In a transformer's tap changer, a round plate on a vertical shaft carries three loose copper contact rollers. They lie in pockets open at the top and at the rim. We need something to keep them from rising out.

Measure from the shaft's axis and the plate's top face. The plate is 128 mm across and the shaft 20 mm. The pockets are 29.5 mm wide, at 60, 180 and 300°, and 15.4 mm deep; the rollers are 15 mm high and 28 mm across, centred at a radius of 56.7 mm. Between the pockets the plate is solid and can be tapped.

A fixed flange hangs 4 mm above the plate, with a central opening 100 mm across. Fixed contacts hang from it, and begin at a radius of 68 mm. Plate and rollers turn 36° each way, by hand, with the unit dead.

In service the rollers stand about 5 kV apart. The part only has to hold back rollers of 55 g, in oil at up to 100 °C. Make it for 300 tap changers a year.

With 5 kV between rollers, whatever lies across all three must insulate. Phenolic laminate does, and stays flat in hot oil. The part is a flat disc with holes, so it is routed from sheet.

Only 4 mm is free under the fixed flange. At 3 mm thick, the lid leaves 1 mm of running clearance. Over the pockets it leaves the rollers 15.4 - 15 = 0.4 mm of play in height, so they turn freely but can't climb out.

Its diameter is the plate's 128 mm. It covers the inner part of each roller and passes the fixed contacts with 68 - 64 = 4 mm to spare. The 21 mm bore clears the shaft.

Three 4.5 mm holes for M4 nylon screws stand at 0, 120 and 240°, over the solid plate between the pockets. Their heads are higher than the 1 mm gap, so they must turn inside the flange's opening. At a radius of 44 mm, an 8 mm head reaches 48 mm, within the opening's 50.

The part in CadQuery (millimetres):

```python
"""Drive lid."""

import cadquery as cq

CLEAR = {4: 4.5, 6: 6.6, 8: 9, 10: 11, 12: 14, 16: 18, 20: 22}
SHAFT_D = 20
DRIVE_D = 128
LID_T = 3
LID_SCREW_R = 44
LID_SCREWS = 3


def ring(outside, bore, height):
    return cq.Workplane("XY").circle(outside / 2).circle(bore / 2).extrude(height)


lid = ring(DRIVE_D, SHAFT_D + 1, LID_T).cut(
    cq.Workplane("XY")
    .polarArray(LID_SCREW_R, 0, 360, LID_SCREWS)
    .circle(CLEAR[4] / 2)
    .extrude(LID_T)
)

result = lid
```
